- A spacer round the spring bolt of a wheel suspension. It sets how far the arm can travel.
- An M8 bolt runs through it and clamps it endwise with about 5 kN, between an aluminium block and an aluminium cap.
- It carries a rubber stop ring at each end, 5 mm thick and 22 mm across. The rings are cut to grip it.
- The arm's tail, 10 mm thick between the faces that meet the rings, slides along it through a 17 mm hole. From rest it must move 25 mm down and 20 mm up.
- As the arm swings, the hole shifts up to 2.1 mm sideways.
- Near damp floors; no greasing. 400 a year.

The length follows from the travel: 5 + 25 + 10 + 20 + 5 = 65 mm. Nothing else sets the stops, so a square saw cut at each end is all the accuracy needed.

For the diameter, the arm's hole leaves 17 − 2 × 2.1 = 12.8 mm. Tube of 12 mm passes with about 0.4 mm to spare at the worst point, if it stands centred on the bolt. Its 1.5 mm wall leaves a 9 mm bore, an easy fit over the M8 bolt, but one that lets the tube sit (9 − 8) / 2 = 0.5 mm off centre. On the wrong side the arm would then rub on it by about 0.1 mm. The hole's large shifts are all toward the arm's pivot, so the tube must be pushed that way while the bolt is tightened; that leaves about 0.9 mm. The wall's area is 49 mm², so 5 kN press it with about 100 MPa, which 304 bears.

Stainless tube needs no plating, whose wear would matter under the rings and beside the arm.

The part in FreeCAD (millimetres):

```python
"""Spring guide."""

import FreeCAD as App
import Part
from FreeCAD import Vector

PIVOT_UP = 18.5
PIVOT_BOSS_R = 12
SPRING_SEAT = 2
SPRING_Z = PIVOT_UP + PIVOT_BOSS_R - SPRING_SEAT
GUIDE_D = 12
GUIDE_WALL = 1.5
STOP_RING_T = 5
DROOP_GAP, BUMP_GAP = 25, 20  # to the stop rings: the wheel drops 15 and rises 11.5
GUIDE_Z, GUIDE_TOP = PIVOT_UP - DROOP_GAP - STOP_RING_T, SPRING_Z + BUMP_GAP + STOP_RING_T
GUIDE_L = GUIDE_TOP - GUIDE_Z
outer = GUIDE_D
bore = GUIDE_D - 2 * GUIDE_WALL
length = GUIDE_L

tube = Part.makeCylinder(outer / 2, length)
tube = tube.cut(Part.makeCylinder(bore / 2, length + 2, Vector(0, 0, -1)))

result = tube
Part.show(result)
```
